A radio receiver's T antenna, 4 mm thick, has to lie straight across the tail of a small quadcopter. This part holds it near both ends.

It fits on two upright knurled posts, 4.5 mm in diameter and 20 mm apart, and rests on the floor plate. Another mount sits on top of it on the same posts and leaves it 2.6 mm of height there. The plate is 2 mm thick, ends 3.1 mm behind the posts' centres and is 24 mm wide at that end. Further than 7.5 mm behind the posts, a GPS tray hangs in the middle: keep 11 mm free on each side of the centreline.

The ground is 9.4 mm below the plate's upper face. In a tail-down landing the part will be hit, and must give way without breaking. 500 a year; our moulds take one side core.

The part must fold in a bad landing and come back, so it is moulded in TPU. The same softness holds it on: its 4.3 mm bores stretch over the 4.5 mm posts, with no screws. The sleeves are 2.6 mm high, and a 2.5 mm bar joins them.

From each sleeve an arm swings out past the plate's corner and back, to 13 mm from the centreline, which leaves the GPS tray 2 mm more than it asks. Each arm ends in an eye 5.4 mm wide. The eyes' 4.6 mm bores lie on one line, so the antenna's two ends pass through them and it is held straight, and one long pin forms both in the mould.

The eyes reach 6.7 mm below the plate's upper face, 2.7 mm above the ground. The arms' side walls have 0.6 degrees of draft.

The model, in FreeCAD:

```python
"""Receiver mount. Two splayed arms whose eyes hold a T antenna across the tail."""

import math

import FreeCAD as App
import Part
from FreeCAD import Vector

PLATE_T = 2
BAY_H = 25
LEAD_IN = 0.3
DRAFT = 0.6  # degrees, on the side walls of the arms and sleeves
REAR_POST = (-62.5, 10)
SLEEVE_D = 7.6
SLEEVE_BORE = 4.3  # stretches over the post's knurl
RX_H = 2.6
RX_BAR = (-0.3, 2.2)
RX_ARM = [(0, 10), (1.6, 13.4), (-7.8, 18.4), (-20, 18.4), (-20, 13), (-7.5, 13), (-4.4, 10.2), (-2.5, 10.2)]
RX_SIDE = [(3, RX_H, 0), (-15.1, RX_H, 1), (-18.7, -5, 1.5), (-16.9, -6.7, 1.5), (-11.6, -6.7, 1.5), (-8.5, -1.8, 0), (-1.5, -1.8, 0),
           (-1.5, 0, 0), (3, 0, 0)]
RX_PLATE_ROOM = (3.4, 13.6)
RX_BORE = (-13.7, -2.2)
RX_BORE_D = 4.6
RX_CHAMFER = 0.4


def both_sides(*points):
    return [(x, side * y) for x, y in points for side in (1, -1)]


def rounded(corners):
    """A face in the XZ plane through the corners, each rounded by its own radius."""
    points = [Vector(x, 0, z) for x, z, r in corners]
    bends = []
    for i, point in enumerate(points):
        r = corners[i][2]
        if not r:
            bends.append([point])
            continue
        to_last = (points[i - 1] - point).normalize()
        to_next = (points[(i + 1) % len(points)] - point).normalize()
        half = to_last.getAngle(to_next) / 2
        start = point + to_last * (r / math.tan(half))
        middle = point + (to_last + to_next).normalize() * (r / math.sin(half) - r)
        end = point + to_next * (r / math.tan(half))
        bends.append([start, middle, end])
    edges = []
    for i, bend in enumerate(bends):
        edges.append(Part.LineSegment(bends[i - 1][-1], bend[0]).toShape())
        if len(bend) == 3:
            edges.append(Part.Arc(*bend).toShape())
    return Part.Face(Part.Wire(edges))


SLEEVES = both_sides((0, REAR_POST[1]))


def drafted(points, high, depth):
    """A plan extruded down from high, where it is widest, with draft."""
    plan = Part.makePolygon([Vector(x, y, high) for x, y in points + points[:1]])
    end = Part.Face(plan).makeOffset2D(-depth * math.tan(math.radians(DRAFT)), 2).Wires[0]
    return Part.makeLoft([plan, end.translated(Vector(0, 0, -depth))], True, True)


def sleeves(height):
    low_r = SLEEVE_D / 2 - height * math.tan(math.radians(DRAFT))
    return [Part.makeCone(low_r, SLEEVE_D / 2, height, Vector(x, y, 0)) for x, y in SLEEVES]


def sleeve_bores(height):
    """The room of both rear posts, with a lead-in at the lower end."""
    bores = []
    for x, y in SLEEVES:
        bore = Part.makeCylinder(SLEEVE_BORE / 2, height, Vector(x, y, 0))
        lead_in = Part.makeCone(SLEEVE_BORE / 2 + LEAD_IN, SLEEVE_BORE / 2, LEAD_IN, Vector(x, y, 0))
        bores.append(bore.fuse(lead_in))
    return bores


arm = drafted(RX_ARM, RX_H, BAY_H / 2)
side = rounded(RX_SIDE).translated(Vector(0, -BAY_H, 0)).extrude(Vector(0, 2 * BAY_H, 0))
arm = arm.common(side)

# the rim of the outer walls, without the upright edge between them
outer = [
    e for e in arm.Edges
    if e.CenterOfMass.x < RX_ARM[-1][0]
    and min(v.Y for v in e.Vertexes) > RX_ARM[4][1] + 0.2
    and abs(e.Vertexes[0].X - e.Vertexes[-1].X) > 0.1
]
arm = arm.makeChamfer(RX_CHAMFER, outer)
mount = arm.fuse(arm.mirror(Vector(0, 0, 0), Vector(0, 1, 0)))

plate_room = Part.makeBox(2 * RX_PLATE_ROOM[0], 2 * RX_PLATE_ROOM[1], PLATE_T,
                          Vector(-RX_PLATE_ROOM[0], -RX_PLATE_ROOM[1], -PLATE_T))
mount = mount.cut(plate_room)

bar = Part.makeBox(RX_BAR[1] - RX_BAR[0], 2 * REAR_POST[1], RX_H, Vector(RX_BAR[0], -REAR_POST[1], 0))
mount = mount.multiFuse(sleeves(RX_H) + [bar]).removeSplitter()

for bore in sleeve_bores(RX_H):
    mount = mount.cut(bore)
mount = mount.cut(Part.makeCylinder(RX_BORE_D / 2, 2 * BAY_H, Vector(RX_BORE[0], -BAY_H, RX_BORE[1]), Vector(0, 1, 0)))

result = mount
Part.show(result)
```
